The part between a robot's hub wheel and its suspension links. Origin: the axle's centreline where it crosses the plane of the link pins. X points to the wheel, Y along the pins, Z up.

The axle is 16 mm with a flat 6.5 mm from its centre, facing +Y. Its shoulder must rest at X 14; the motor's cover begins at X 15.1. The tyre's inboard side is at X 10.1, from 61 mm off the axle's centreline outward. A clamp block, 20 × 10 × 37 mm, presses on the flat with four M5 × 20 screws at X -7 and 3, Z ±13, and must not touch anything else. The link pins lie at Z ±36 in flanged bushes, 10 mm outside and 10 mm long, with flange seats 59.2 mm apart. Two shock eyes, 8 mm wide and 14 mm across, sit on the upper pin at Y ±15 and swing. The leg starts at X -16.9. The wheel's cable needs an M4 thread on the inboard face, at Y -10, Z 19; its clip reaches 11 mm from there to the cable at Y -21.

Loads: 1 kN sideways at the axle, 18 N m of motor torque. Dusty yards; 600 a year.

Four bush seats and the axle's bore must be true to each other, so this is milled from one block of 6061 and anodised.

The body runs from X -12 to 14. That puts the axle's shoulder where it belongs, 1.1 mm short of the motor's cover, and leaves 4.9 mm to the leg. It is 59.2 mm wide, so its milled sides are the bushes' seats. A 16 mm thick lug reaches 44 mm up and down to the pins.

A notch, 38 mm high, opens toward +Y. Its floor is at Y 5, 1.5 mm below the axle's flat, so the clamp presses on the axle alone. The M5 screws find 8.5 mm of thread there.

The shocks enter from the top through two 9 mm slots, 19 mm deep, with 1 mm lead-ins. Each leaves an eye 0.5 mm a side and room beneath to swing. Outside the slots about 10 mm of metal remains, which holds the whole bush.

The model, in CadQuery:

```python
"""Axle carrier. The axle lies along X, and the outer pivots on X = 0."""

import cadquery as cq

EDGE = 0.3  # the break on cut edges
LEG_WIDTH = 60
PIVOT_SPACING = 72
BUSH_D = 10
BUSH_SPAN = 59.2
SHOCK_Y = 15
CARRIER_IN, CARRIER_OUT, CARRIER_BODY, LUG = 12, 14, 48, 16  # from the outer pivots inward and outward
CARRIER_HEIGHT, EYE_SLOT, EYE_SLOT_DEPTH, FORK_LEAD_IN = PIVOT_SPACING + LUG, 9, 19, 1
AXLE_D = 16
CLAMP_FLOOR = 5
CLAMP_NOTCH = 38
CLAMP_WIDTH, CLAMP_TAP_DEPTH = 20, 13
CLAMP_X = CLAMP_WIDTH / 2 - CARRIER_IN  # inboard, so that a 10 mm bit holder passes the tyre
CLAMP_SCREWS = [(CLAMP_X + x, z) for x in (-5, 5) for z in (-13, 13)]
CLIP_REACH = 11
CLIP_TAP_DEPTH = 8
LOOP_Y = 21
CARRIER_CLIP_Z = 19
CARRIER_CLIP = (CLIP_REACH - LOOP_Y, CARRIER_CLIP_Z)

axle = cq.Workplane("YZ").circle(AXLE_D / 2).extrude(LEG_WIDTH, both=True)
pivots = (
    cq.Workplane("XZ")
    .pushPoints([(0, PIVOT_SPACING / 2), (0, -PIVOT_SPACING / 2)])
    .circle(BUSH_D / 2)
    .extrude(LEG_WIDTH, both=True)
)
carrier = (
    cq.Workplane("XY", origin=(-CARRIER_IN, 0, 0))
    .box(CARRIER_IN + CARRIER_OUT, BUSH_SPAN, CARRIER_BODY, centered=(False, True, True))
    .union(cq.Workplane("XY").box(LUG, BUSH_SPAN, CARRIER_HEIGHT))
    .cut(axle)
    .cut(pivots)
    .faces("<Y or >Y")
    .edges("%CIRCLE")
    .chamfer(EDGE)
)

clip_hole = (
    cq.Workplane("YZ", origin=(-CARRIER_IN, 0, 0))
    .pushPoints([CARRIER_CLIP])
    .circle(4 / 2)
    .extrude(CLIP_TAP_DEPTH)
)
carrier = carrier.cut(clip_hole)

# notch for the clamp
notch = cq.Workplane("XY", origin=(0, CLAMP_FLOOR, 0)).box(
    LEG_WIDTH, LEG_WIDTH, CLAMP_NOTCH, centered=(True, False, True)
)
clamp_holes = (
    cq.Workplane("XZ", origin=(0, CLAMP_FLOOR, 0))
    .pushPoints(CLAMP_SCREWS)
    .circle(5 / 2)
    .extrude(CLAMP_TAP_DEPTH)
)
carrier = carrier.cut(notch).cut(clamp_holes)

# forks for the shocks
fork_plane = cq.Workplane("YZ", origin=(0, 0, CARRIER_HEIGHT / 2))
lead_in = (
    fork_plane.polyline([
        (-EYE_SLOT / 2, -FORK_LEAD_IN),
        (EYE_SLOT / 2, -FORK_LEAD_IN),
        (EYE_SLOT / 2 + FORK_LEAD_IN, 0),
        (-EYE_SLOT / 2 - FORK_LEAD_IN, 0),
    ])
    .close()
    .extrude(LUG / 2, both=True)
)
fork = (
    cq.Workplane("YZ", origin=(0, 0, CARRIER_HEIGHT / 2))
    .slot2D(2 * EYE_SLOT_DEPTH, EYE_SLOT, 90)
    .extrude(LUG / 2, both=True)
    .union(lead_in)
)
for y in (-SHOCK_Y, SHOCK_Y):
    carrier = carrier.cut(fork.translate((0, y, 0)))

result = carrier
```
